The rod in question links a crank in the stern of a towed vehicle to a flap above it. It stands nearly upright in open water, towed at 12 knots.

Between the eyes' centres it must span 559.3 mm, with a few millimetres of adjustment at both ends. The eyes are bought rod ends with a female M10 thread. From eye centre to end face they measure 43 mm, and the thread should engage by 17 mm. A 5 mm lock nut goes behind each. Both eyes turn freely about a crosswise pin.

The drive pushes or pulls with up to 1.25 kN. A 3 mm cord will be wound round the rod against strumming, so count its drag too. About 120 mm above its lower eye the rod passes a slot 32 mm wide; below that it is sheltered. We build one.

Drag decides this rod more than the drive does. At 12 knots the flow's pressure is 19.5 kPa. With its cord, a 12 mm rod is 18 mm wide and, at a drag coefficient of 1.2, catches 0.42 N per mm. Taken over all 559 mm between free eyes, to be safe, that bends it with 16 N m, or 97 MPa.

The push adds to the bow. The rod buckles at π²EI/L² = 6.2 kN, so 1.25 kN raises the bending by a quarter, to about 130 MPa in all. At the thread's inner end, 7.4 N m on the 8.2 mm root and the push give about 160 MPa. 316 yields near 205 MPa. A plain 10 mm rod would be simpler, but the same sum gives over 250 MPa.

So it is 12 mm bar, turned down to M10 at both ends and painted. Its length is 559.3 − 2 × (43 − 17) = 507 mm. Each thread is 32 mm: 17 in the eye, 5 for the nut, and 10 to adjust. A short cone leads from thread to shank.

The part in build123d (millimetres):

```python
"""Pushrod."""

import math
from build123d import *

PUSHROD_D = 12
ROD_THREAD = 32
STAY_BOLT = 10
END_L = 43
END_ENGAGE = 17
HORN_X = 1478
HORN_Z = 780
FLAP_DRIVE = (1320, 240)
FLAP_CRANK_R = 70
FLAP_CRANK_ANGLE = -10
Y = Vector(0, 1, 0)
Z = Vector(0, 0, 1)


def sin(degrees):
    return math.sin(math.radians(degrees))


def cos(degrees):
    return math.cos(math.radians(degrees))


def polar(radius, degrees, centre=(0, 0)):
    return centre[0] + radius * cos(degrees), centre[1] + radius * sin(degrees)


def spot(point, normal=Z, across=None):
    """A place on a face, with z pointing out of it."""
    return Location(Plane(origin=point, x_dir=across, z_dir=normal))


def turned(outside, inside=()):
    """A round piece from its outer and inner profile, both running the same way in z."""
    with BuildPart() as piece:
        with BuildSketch(Plane.XZ):
            Polygon(*outside, *inside[::-1], align=None)
        revolve(axis=Axis.Z)
    return piece.part


def rod_length(ends):
    return round((ends[1].position - ends[0].position).length - 2 * (END_L - END_ENGAGE))


PUSH_FOOT, PUSH_HEAD = Plane.XZ.from_local_coords(polar(FLAP_CRANK_R, FLAP_CRANK_ANGLE, FLAP_DRIVE)), Vector(HORN_X, 0, HORN_Z)
PUSH_WAY = (PUSH_HEAD - PUSH_FOOT).normalized()
PUSH_ENDS = [spot(PUSH_FOOT, Y, PUSH_WAY), spot(PUSH_HEAD, Y, -PUSH_WAY)]


def rod_tip(d, ends):
    """The profile of the upper end of a rod, which is turned down for the thread of its rod end."""
    r, tip = STAY_BOLT / 2, rod_length(ends) / 2
    return [(r - 0.8, tip), (r, tip - 0.8), (r, tip - ROD_THREAD - 3), *[(d / 2, tip - ROD_THREAD - 9)] * (d > STAY_BOLT)]


d = PUSHROD_D
ends = PUSH_ENDS

upper = rod_tip(d, ends)
with BuildPart() as rod:
    add(turned([(0, upper[0][1]), *upper, *((r, -z) for r, z in upper[::-1]), (0, -upper[0][1])]))

result = rod.part
```
